- Ties the two walls of a welded vehicle tub together and carries what stands inside it.
- The walls are 2 mm steel sheet, with inner faces 616 mm apart. The member meets both squarely.
- Three lie on the flat floor, one hangs under the deck, and one joins two 40 mm square beams that meet the walls from outside on the same axis.
- Loads: a 45 kg battery rests on two members. With tenfold shock that is 2.2 kN on each, taken at mid span. A hard landing on one rear wheel brings up to 0.44 kN m of bending in through an outside beam.
- Inside a closed, painted tub; some damp.
- 1,000 a year. One part should serve all five places.

Five places and one span suggest one plain length of tube. I take 40 x 40 x 2 mm square tube in S235, which welds to the thin walls without trouble and needs only two square saw cuts at 616 mm.

The 40 mm side matches the beams outside, so the forces run straight through the wall. It also gives a flat face to weld on floor or deck and another to mount on.

With 2.2 kN at mid span and the ends taken as free to turn, the bending moment is 2.2 x 0.616 / 4 = 0.34 kN m. The section modulus is about 3,470 mm³, so the stress is about 98 MPa. The outside beam's 0.44 kN m gives 127 MPa. Both are well below the yield of 235 MPa. There are no holes, because everything is welded on.

The part in CadQuery (millimetres):

```python
"""Cross member."""

import cadquery as cq

END = "YZ"
HULL_W = 310
WALL = 2
INSIDE_W = HULL_W - WALL
MEMBER = 40

size = MEMBER
wall = 2
long = 2 * INSIDE_W

bore = (
    cq.Workplane(END)
    .rect(size - 2 * wall, size - 2 * wall)
    .extrude(long / 2, both=True)
    .edges("|X")
    .fillet(wall)
)

result = (
    cq.Workplane(END)
    .rect(size, size)
    .extrude(long / 2, both=True)
    .edges("|X")
    .fillet(2 * wall)
    .cut(bore)
)
```
